We need a carrying handle for a benchtop pipetting station. One design serves both ends, so 400 a year.

Take the deck's top face as height zero. The handle stands there over two 4.5 mm holes, 102 mm apart and 9 mm in from the deck's end. M4 screws come up through them from below. The last 5 mm of the deck's upper edge is bevelled and gives no seat.

At the left end, the wall of a rack holder runs beside most of the handle. It is 28 mm high, and its outer face lies 5.8 mm inboard of the hole line. Fingers must still hook under the handle from outside. Bench room ends 38 mm outboard of the hole line.

At worst the whole station hangs from one handle: 11 kg x 9.81 = about 110 N. It is wiped with 70% ethanol and used at 4 to 40 °C.

The seat decides the rod. From the hole line to the bevel is 4 mm, so 8 mm is the thickest round rod that stands wholly on the flat.

With 110 N in the middle of the 102 mm span, and no help counted from the legs, the bar sees 110 x 102 / 4 = 2,805 N mm. Over a section modulus of 50 mm³ that is 56 MPa, well inside what 6063-T6 carries.

A straight-sided hoop would stand 1.8 mm from the rack holder's wall. I therefore lean it outward by 54° above the legs. This puts the bar 16.3 mm outboard and opens the gap to 18.1 mm. The bar's underside is 27 mm above the deck, which leaves room for fingers below it. A fingertip is about 16 mm thick, so it can come up behind the bar at the left end; a lean of 28° would open the gap to only 9.8 mm, some 6 mm too little. The bar's outer side, 20.3 mm outboard, leaves 17.7 mm of bench room for the fingers to come down outside it. At 60° that room would shrink to 15.9 mm, so I lean it no further.

The bends have a 12 mm centreline radius, only 1.5 times the rod, so the rod is bent in the softer T4 temper and aged to T6 afterwards. Each leg starts with 13 mm of straight rod, which holds the whole M4 tapped hole. Anodising protects it from wiping.

The part in CadQuery (millimetres):

```python
"""Handle. Leans toward +x."""

from math import cos, radians, sin
import cadquery as cq

PITCH = {2: 0.4, 2.5: 0.45, 3: 0.5, 4: 0.7, 5: 0.8, 6: 1, 8: 1.25}
HANDLE_D = 8
HANDLE_SPAN = 102
HANDLE_R = 12
HANDLE_LEG = 13
HANDLE_SLANT = 2
HANDLE_LEAN = 54
HANDLE_TAP = 9
UP = cq.Vector(0, 0, 1)
BACK = cq.Vector(0, 1, 0)


def drill(place, d, deep):
    return cq.Workplane("XY", origin=place).circle(d / 2).extrude(deep)


def core_deep(m, deep):
    return deep + 2 * PITCH[m]


def tap(place, m, deep):
    return drill(place, m - PITCH[m], core_deep(m, deep)).union(drill(place, m, deep))


lean = cq.Vector(sin(radians(HANDLE_LEAN)), 0, cos(radians(HANDLE_LEAN)))
foot = cq.Vector(0, -HANDLE_SPAN / 2, 0)
leg = foot + UP * HANDLE_LEG
knee = leg + cq.Vector(1 - lean.z, 0, lean.x) * HANDLE_R
slant = knee + lean * HANDLE_SLANT
corner = slant + (lean + BACK) * HANDLE_R
middle = corner + BACK * (HANDLE_SPAN / 2 - HANDLE_R)

half = cq.Wire.assembleEdges(
    [
        cq.Edge.makeLine(foot, leg),
        cq.Edge.makeTangentArc(leg, UP, knee),
        cq.Edge.makeLine(knee, slant),
        cq.Edge.makeTangentArc(slant, lean, corner),
        cq.Edge.makeLine(corner, middle),
    ]
)

handle = (
    cq.Workplane("XY", origin=foot.toTuple())
    .circle(HANDLE_D / 2)
    .sweep(half)
    .cut(tap(foot.toTuple(), 4, HANDLE_TAP))
)

result = handle.mirror("XZ", (0, 0, 0), union=True)
```
